Roller arms and the tilt joint of a felling head turn on steel pins. Each pivot tube carries one of these bushes in either end.

- Seat in the tube: 58 mm H7, 52 mm deep. The tube is 85 mm outside and 54 mm inside between the seats.
- Pin: hardened and ground, 49.94 mm.
- Beside each tube end is a steel face or a shim ring of 76 mm outer diameter, set for 0.5 mm of end play.
- Radial load up to 65 kN; end thrust up to 12.5 kN.
- Slow swings of up to 125°, often reversing under load.
- Grease is pumped into the tube between its two bushes.
- Grit and water, -30 to 50 °C; 1,800 a year.

Slow swings under heavy load with grit about suit greased phosphor bronze, which spares the hardened pin. A length of 50 mm spreads 65 kN to 65,000 / (50 × 50) = 26 MPa.

The flange takes the thrust, so no separate washer is needed. It is 76 mm across, to match the shim, and 2.5 mm thick; 12.5 kN on it makes about 5 MPa.

The bush is turned from bronze tube. It is 58.05 mm outside for a press fit. The bore is cut to 50.04 mm, because pressing in closes it by about 0.04 mm, which leaves 0.06 mm on the pin.

It ends 2 mm short of the seat's bottom, so the flange always seats first. Grease fills the tube's wider middle and works outward along the pin, pushing grit ahead of it, so the bore needs no groove or feed hole. Chamfers of 0.5 mm at the ends help it into the seat and over the pin.

The part in CadQuery (millimetres):

```python
"""Main bush."""

import cadquery as cq

PRESS = 0.05
BUSH_CLOSE = 0.04
MAIN_PIN_D = 50
MAIN_SEAT_D = 58
MAIN_BUSH_L = 50
MAIN_FLANGE_T = 2.5


def flanged(bore, seat, length, flange_d, flange_t):
    """A bush whose flange lies on z = 0."""
    r, inner = (seat + PRESS) / 2, (bore + BUSH_CLOSE) / 2
    c = 0.5
    return (
        cq.Workplane("XZ")
        .polyline([
            (inner + c, -length),
            (r - c, -length),
            (r, -length + c),
            (r, 0),
            (flange_d / 2, 0),
            (flange_d / 2, flange_t),
            (inner + c, flange_t),
            (inner, flange_t - c),
            (inner, -length + c),
        ])
        .close()
        .revolve(360, (0, 0, 0), (0, 1, 0))
    )


def make_main_bush():
    return flanged(MAIN_PIN_D, MAIN_SEAT_D, MAIN_BUSH_L, 76, MAIN_FLANGE_T)


result = make_main_bush()
```
